In a solenoid valve for a vacuum line, this is the moving iron that lifts the valve's stem by 6 mm against a spring of 51 N shut and 75 N open; 400 valves a year have one each. It slides without grease in a stainless tube of 22 mm bore. From the stem's shoulder (z=0), an M4 stud reaches up 8 mm, the spring, 8.2 mm across, stands at z=14 and runs up into the fixed iron core, and with the valve shut the core's flat face is at z=30. That face has a conical recess, 17 mm wide at its mouth and 4 mm deep, with flanks at 20° to the axis, and about 95 N of pull is needed from the very start of the stroke.

The part must carry magnetic flux and resist rust, so it is turned from ferritic 430 stainless and passivated; an austenitic grade would hardly be attracted.

Pull is hardest to get at the start, with 6 mm still to go. A conical nose, 3.7 mm high with 20° flanks, brings the iron to about 2.8 mm from the edge of the core's recess instead of 6 mm.

The nose is 0.3 mm smaller in radius than the recess and 0.3 mm shorter, so it cannot wedge. A flat land round it, at z=24, meets the core after exactly 6 mm, stops the stroke and holds the valve open.

The outside is 21.8 mm: 0.1 mm of play on each side lets it slide and adds little to the gap that the flux must cross. An 8.5 mm pocket guides the spring down to z=14. The M4 thread from below is 9 mm deep for the 8 mm stud, and 2.9 mm of solid metal separates its drill hole from the pocket.

The model, in FreeCAD:

```python
"""Plunger: z runs toward the core, and the stem's shoulder, the brief's z=0, is at z = 28 here."""

import math
import FreeCAD as App
import Part
from FreeCAD import Vector

PITCH = {3: 0.5, 4: 0.7, 5: 0.8, 6: 1, 8: 1.25}
VALVE_STROKE = 6
PLUNGER_D = 22
PLUNGER_Z = (28, 52)
VALVE_SPRING_Z = 42


def rod(d, z0, z1):
    return Part.makeCylinder(d / 2, z1 - z0, Vector(0, 0, z0))


def tapped(m, mouth, end):
    """Blind threads, drilled three pitches deeper than they are tapped."""
    drill = rod(round(m - PITCH[m] + 0.01, 1), mouth, end + 3 * PITCH[m])
    return rod(m, mouth, end).fuse(drill)


SPRING_POCKET_D = 8.5
POLE_Z, POLE_LAND, POLE_CONE_L, POLE_CONE_ANGLE, POLE_CONE_GAP = PLUNGER_Z[1] + VALVE_STROKE, 2.5, 4, 20, 0.3  # the cone pulls the plunger in, the flat land stops and holds it


def pole_cone(face, gap=0):
    """The plunger's nose, or its recess in the core."""
    foot, high = PLUNGER_D / 2 - POLE_LAND - gap, POLE_CONE_L - gap
    return Part.makeCone(foot, foot - high * math.tan(math.radians(POLE_CONE_ANGLE)), high, Vector(0, 0, face))


plunger = rod(PLUNGER_D - 0.2, *PLUNGER_Z)
plunger = plunger.makeChamfer(0.5, [e for e in plunger.Edges if isinstance(e.Curve, Part.Circle)])
plunger = plunger.fuse(pole_cone(PLUNGER_Z[1], POLE_CONE_GAP)).removeSplitter()
plunger = plunger.cut(tapped(4, PLUNGER_Z[0], PLUNGER_Z[0] + 9))
plunger = plunger.cut(rod(SPRING_POCKET_D, VALVE_SPRING_Z, POLE_Z))

result = plunger
Part.show(result)
```
